- One of 36 equal coils on a motor's stator; twelve in series make a phase.
- It must help give 0.40 V s/rad between lines at 38 µWb a pole, with 21 pole pairs and a winding factor of 0.933, and keep a phase at or under 1 ohm when cold.
- Tooth: 2.4 mm wide with its insulation and 10.5 mm high, plus 0.3 mm of insulation on each end. Its flanks run from radius 26.9 to 34.5 mm from the motor's axis.
- A shoe closes the outer end; 2.3 mm from the tooth's centre its underside is at 34.9 mm.
- The next coil sits on a tooth 10° away, and the two share the slot.
- Both wire ends must leave at the lower end, near the root.
- Up to 120 °C, with vibration.
- 54,000 a year.

The voltage constant settles the turns: 0.40 / (√3 × 21 × 0.933 × 38 µWb) is about 310 a phase, so each coil gets 26.

They lie in two layers of 13. The first runs outward and the second comes back, so both ends finish at the root, on the lower side. An odd number of layers would leave one end out at the shoe.

The wire is 0.5 mm copper, 0.55 mm over its enamel. Thirteen turns side by side fill the tooth's length, and two layers make the coil 4.6 mm wide. Neighbouring coils then clear each other by about 0.2 mm at the slot's root. The next common wire, 0.56 mm, is about 0.61 mm over its enamel: thirteen turns would need 7.9 mm, and the flank is 7.6 mm long. A mean turn is about 32 mm, so a phase has 10 m of wire and 0.0172 × 10 / 0.196 = 0.88 ohm.

The wire is wound directly on the insulated tooth, with round bends over its ends, and varnish later holds it against vibration.

The part in build123d (millimetres):

```python
"""Stator coil. One wire, wound round one tooth; it begins and ends at +x, under the stack.

z points outward along the tooth, and z = 0 is 27 mm from the motor's axis; x = 0 is halfway up the stack.
"""

from build123d import *

SHEET_T = 0.35
SHEETS = 30  # pressed and bonded to 10.8 at most; one sheet less if the strip runs thick
STACK = SHEETS * SHEET_T
TOOTH_W = 2.2
INSULATION = 0.1
COPPER_D = 0.5
WIRE_D = 0.55  # over the enamel
LAYER_TURNS = 13
COIL_WINDOW = TOOTH_W + 2 * INSULATION


def coil_strands():
    """Where the wire runs along the tooth's flanks, (y, z) in winding order: one layer outward, the next back."""
    last = 2 * LAYER_TURNS
    layers = (range(last), [last, *range(last - 2, -1, -1)])
    return [((-1) ** k * (COIL_WINDOW / 2 + (layer + 0.5) * WIRE_D), (step + 1) * WIRE_D / 2)
            for layer, steps in enumerate(layers) for k, step in enumerate(steps)]


strands = coil_strands()
with BuildPart() as coil:
    with BuildLine() as path:
        for k, strand in enumerate(strands):
            way = -(-1) ** k
            Line((-way * STACK / 2, *strand), (way * STACK / 2, *strand))
            if strand is not strands[-1]:
                TangentArc((way * STACK / 2, *strand), (way * STACK / 2, *strands[k + 1]), tangent=(way, 0, 0))
    with BuildSketch(Plane.YZ.offset(STACK / 2)), Locations(strands[0]):
        Circle(COPPER_D / 2)
    sweep(path=path.line)

result = coil.part
```
